Background: a toy quadcopter's propeller shaft is driven by this wheel, which also passes the propeller's lift into a bearing. Datum: shaft axis and the wheel's underside, z up.

- Pinion: nylon, 10 teeth, module 0.4, 20 degrees, profile shift +0.4, tip diameter 5.04 mm, root diameter 3.12 mm, on 14 mm centres, from z -2 to 2.2. The centres may open by 0.07 mm in damp air.
- Shaft: 1.97 mm, with a flat 0.6 mm from the axis that ends in a shoulder at z 2.75.
- A retaining clip lies below, its top at z -0.1. A thrust washer, 5 mm across, bears on the wheel's top at z 3.0.
- Room: housing wall at radius 12.85.
- Torque 5 mN·m, lift 0.47 N, 6,000 rpm, no grease.
- Has to slide off by hand for replacement.
- 400,000 a year.

Acetal slides well dry and hardly swells, so the wheel keeps its size while its housing moves. It is injection moulded, fed in a ring round the bore so that it shrinks round.

Sixty teeth of module 0.4 take a shift of -0.4 to match the pinion. The tips are long, 1.15 modules, which makes the wheel 24.6 mm across and leaves 0.55 mm to the wall. The contact ratio is 1.42, and about 1.36 with the centres 0.07 mm further apart.

The teeth carry 5 N·mm / 12 mm = 0.4 N, so a 2 mm face is ample. Between rim and hub the web is 1 mm thick with six 4.8 mm holes, which saves mass.

The hub is 4.4 mm across and 3 mm high. That height brings it up to the washer and gives the D-shaped bore length on the shaft's flat. The bore is a slip fit, and a small chamfer at its top takes the shoulder.

CAD program (FreeCAD, mm):

```python
"""Gear wheel."""

import math
import FreeCAD as App
import Part
from FreeCAD import Vector

FINE_DRAFT = 0.6  # on ribs, bosses and core pins
LEAD_IN = 0.3
MODULE = 0.4
WHEEL_TEETH = 60
SHIFT = 0.4
BACKLASH = 0.1
WHEEL_TOOTH = (1.15, 1.25)
WHEEL_W = 2
WHEEL_HUB_D = 4.4
WHEEL_HUB_H = 3
WHEEL_RIM, WHEEL_WEB, WHEEL_HOLES, WHEEL_HOLE_R, WHEEL_HOLE_D = 1.8, 1, 6, 6.4, 4.8
SHAFT_D = 2
RUNNING_PLAY = 0.03
SHAFT_FLAT = 0.6


def polar(radius, angle):
    return Vector(radius * math.cos(math.radians(angle)), radius * math.sin(math.radians(angle)), 0)


def lean(height, draft):
    return abs(height) * math.tan(math.radians(draft))


def peg(d, z0, z1, draft=FINE_DRAFT):
    """A round boss or core pin, d across at z0, that narrows toward z1."""
    return Part.makeCone(d / 2, d / 2 - lean(z1 - z0, draft), abs(z1 - z0), Vector(0, 0, z0), Vector(0, 0, z1 - z0))


def lead_in(d, mouth, way, size=LEAD_IN):
    """The chamfer at the mouth of a bore that runs up (1) or down (-1) from there."""
    return peg(d + 2 * size, mouth, mouth + way * (size + 0.1), 45)


def gear_outline(teeth, shift, addendum, dedendum, start):
    """Involute teeth of 20 degrees, the first of them centred at the angle start."""
    pressure, pitch_r = math.radians(20), MODULE * teeth / 2
    base, root, tip = pitch_r * math.cos(pressure), pitch_r + MODULE * (shift - dedendum), pitch_r + MODULE * (shift + addendum)

    def half_angle(r):
        roll = math.acos(min(base / r, 1))
        at_pitch = (MODULE * (math.pi / 2 + 2 * shift * math.tan(pressure)) - BACKLASH / 2) / (2 * pitch_r)
        return math.degrees(at_pitch + math.tan(pressure) - pressure - math.tan(roll) + roll)

    low = max(root, base)
    radii = (low, (low + tip) / 2, tip)
    edges = []
    for tooth in range(teeth):
        centre = start + 360 * tooth / teeth
        rising, falling = ([polar(r, centre + way * half_angle(r)) for r in radii] for way in (-1, 1))
        edges.append(Part.Arc(*rising).toShape())
        edges.append(Part.LineSegment(rising[-1], falling[-1]).toShape())
        edges.append(Part.Arc(*reversed(falling)).toShape())
        following = centre + 360 / teeth - half_angle(low)
        gap = [polar(root, centre + half_angle(low)), polar(root, following)] if root < low else []
        edges.extend(Part.makePolygon([falling[0], *gap, polar(low, following)]).Edges)
    return Part.Face(Part.Wire(edges))


def wheel_bore(z0, z1):
    """A slip fit on the shaft and its flat."""
    bore = Part.makeCylinder(SHAFT_D / 2, z1 - z0, Vector(0, 0, z0))
    flat = Part.makeBox(2 * SHAFT_D, SHAFT_D, z1 - z0, Vector(-SHAFT_D, SHAFT_FLAT + RUNNING_PLAY / 2, z0))
    return bore.cut(flat)


wheel = gear_outline(WHEEL_TEETH, -SHIFT, *WHEEL_TOOTH, 180 / WHEEL_TEETH).extrude(Vector(0, 0, WHEEL_W))
wheel = wheel.cut(peg(MODULE * WHEEL_TEETH - 2 * WHEEL_RIM, WHEEL_W, WHEEL_WEB, draft=3))
wheel = wheel.fuse(peg(WHEEL_HUB_D, 0.5, WHEEL_HUB_H)).removeSplitter()
for i in range(WHEEL_HOLES):
    wheel = wheel.cut(Part.makeCylinder(WHEEL_HOLE_D / 2, WHEEL_HUB_H, polar(WHEEL_HOLE_R, 360 * i / WHEEL_HOLES)))
wheel = wheel.cut(wheel_bore(0, WHEEL_HUB_H))
wheel = wheel.cut(lead_in(SHAFT_D, WHEEL_HUB_H, -1, size=LEAD_IN - 0.1))

result = wheel
Part.show(result)
```
